The moving lower jaw of a robot's shark mascot consists of two flat, toothed plates side by side. Cross-pieces tie them into one stiff jaw, and this is one of them.

- Jaw plates: 3 mm aluminium, 38 mm apart between their inner faces.
- Fixed cheeks stand 1 mm outside the plates, so nothing may stick out beyond the plates.
- Round each cross-piece's axis the plates offer at least 10.5 mm of metal in every direction.
- An air cylinder works the jaw and can press with about 100 N at its tip. If one plate alone catches, half of that must cross to the other plate; let one cross-piece bear it.
- The jaw is never taken apart.
- Two are needed for the year's single robot.

With only 1 mm between plate and cheek, a through bolt with head and nut has no room. A plain rod that butts against the inner faces does, and since the jaw never comes apart it can be welded there. Aluminium 6061-T6 welds to the plates and takes the same paint.

The rod is 38 mm long, which sets the plates' spacing directly, and 8 mm thick. With 50 N passing from plate to plate, its ends see 50 x 38 / 2 = 950 N mm. On a section modulus of 50 mm³ that is 19 MPa, low even beside a weld. The 8 mm diameter also leaves at least 6.5 mm of plate round it for the seam.

Sawing round bar to length is the whole job. It has no holes or shoulders.

The model, in FreeCAD:

```python
"""Jaw rod."""

import FreeCAD as App
import Part
from FreeCAD import Vector

JAW_Y = 19

result = Part.makeCylinder(8 / 2, 2 * JAW_Y)
Part.show(result)
```
